A robot's touch plate slides on two of these guides, 75 mm apart. Each runs in an acetal sleeve. Datum is the sleeve's inner end, with z outward.

The sleeve's bore is 6 mm up to z = 5, then 8 mm up to its outer face at z = 23. A spring 7.2 mm across, of 0.6 mm wire, stands on the step at z = 5. It should be 13 mm long at rest, where it gives 4.5 N. The plate's back lies at z = 30, and an M3 x 8 countersunk screw comes through its 2.5 mm.

The plate must move in by 3 mm and stop firmly both ways. When it is hit near an edge it must tilt, not jam. The robot can push with 73 N. The guide must not turn while the screw is tightened, and only the gap in front of the sleeve can be reached, with an 8 mm spanner 5 mm thick.

It gets no care beyond grease at assembly. 300 a year.

Everything here is round but for two flats, so the pin is turned from bar. 303 stainless cuts cleanly and needs no plating that could wear off in the sleeve.

The body is 7.6 mm and the tail 5.6 mm, each 0.4 mm under its bore. Over the sleeve's 23 mm that lets the pin tip by about 1 degree, so the plate rocks when an edge is hit. The shoulder between them, at z = 18, holds the spring at 13 mm.

An 11 mm head starts at z = 26, 3 mm in front of the sleeve, and ends the inward stroke there. Outward, an E-clip in a 4 mm groove stops against the sleeve's inner end.

The head has flats 8 mm apart. The spanner fits the 7 mm between sleeve and plate. The M3 thread is 8 mm deep, and the screw uses 5.5 mm of it.

CAD program (FreeCAD, mm):

```python
"""Bumper pin. Its play lets the plate rock when a corner is hit; a spanner holds the flats of its head while the plate is screwed on."""

import math
import FreeCAD as App
import Part
from FreeCAD import Vector

PANEL_T = 2
BUMPER_BACK = 11  # the plate's back, from the back of the panel that holds the sleeve
BUMPER_TRAVEL = 3
SLEEVE_FLANGE_H = 2
SLEEVE_BORE = 6
SPANNER_GAP = BUMPER_BACK - PANEL_T - SLEEVE_FLANGE_H  # between flange and plate; an 8 mm open spanner is 5 thick
SLEEVE_L = 21
SLEEVE_LAND = 5
SPRING_SEAT_D = 8
SPRING_L = 13
PIN_PLAY, PIN_CHAMFER, PIN_TAP_DEPTH, PIN_DRILL_DEPTH = 0.4, 0.3, 8, 10.5
PIN_HEAD_D, PIN_FLATS, PIN_HEAD_H = 11, 8, SPANNER_GAP - BUMPER_TRAVEL
PIN_D, PIN_TAIL_D = SPRING_SEAT_D - PIN_PLAY, SLEEVE_BORE - PIN_PLAY
PIN_L, PIN_SHOULDER = SLEEVE_L + SLEEVE_FLANGE_H + SPANNER_GAP, SLEEVE_LAND + SPRING_L  # from the clip
CLIP_GROOVE_D = 4
CLIP_GROOVE_W = 0.75
PIN_END = 2


def half_section(points):
    """The section of a round piece from (diameter, z) points, to revolve about z."""
    corners = [Vector(d / 2, 0, z) for d, z in points]
    return Part.Face(Part.makePolygon(corners + corners[:1]))


def block(size, at=(0, 0, 0)):
    """A box that stands on at."""
    length, width, height = size
    x, y, z = at
    return Part.makeBox(length, width, height, Vector(x - length / 2, y - width / 2, z))


def drill_point(diameter):
    return diameter / 2 / math.tan(math.radians(59))


neck = PIN_L - PIN_HEAD_H
pin = half_section([
    (0, -PIN_END), (PIN_TAIL_D - 2 * PIN_CHAMFER, -PIN_END), (PIN_TAIL_D, -PIN_END + PIN_CHAMFER),
    (PIN_TAIL_D, -CLIP_GROOVE_W), (CLIP_GROOVE_D, -CLIP_GROOVE_W), (CLIP_GROOVE_D, 0), (PIN_TAIL_D, 0),
    (PIN_TAIL_D, PIN_SHOULDER), (PIN_D - 2 * PIN_CHAMFER, PIN_SHOULDER), (PIN_D, PIN_SHOULDER + PIN_CHAMFER),
    (PIN_D, neck), (PIN_HEAD_D, neck), (PIN_HEAD_D, PIN_L), (3, PIN_L),  # M3
    (3, PIN_L - PIN_TAP_DEPTH), (2.5, PIN_L - PIN_TAP_DEPTH), (2.5, PIN_L - PIN_DRILL_DEPTH),
    (0, PIN_L - PIN_DRILL_DEPTH - drill_point(2.5))]).revolve(Vector(0, 0, 0), Vector(0, 0, 1), 360)
for side in (-1, 1):
    pin = pin.cut(block((PIN_HEAD_D, PIN_HEAD_D, PIN_HEAD_H), (0, side * (PIN_FLATS + PIN_HEAD_D) / 2, neck)))

result = pin.removeSplitter()
Part.show(result)
```
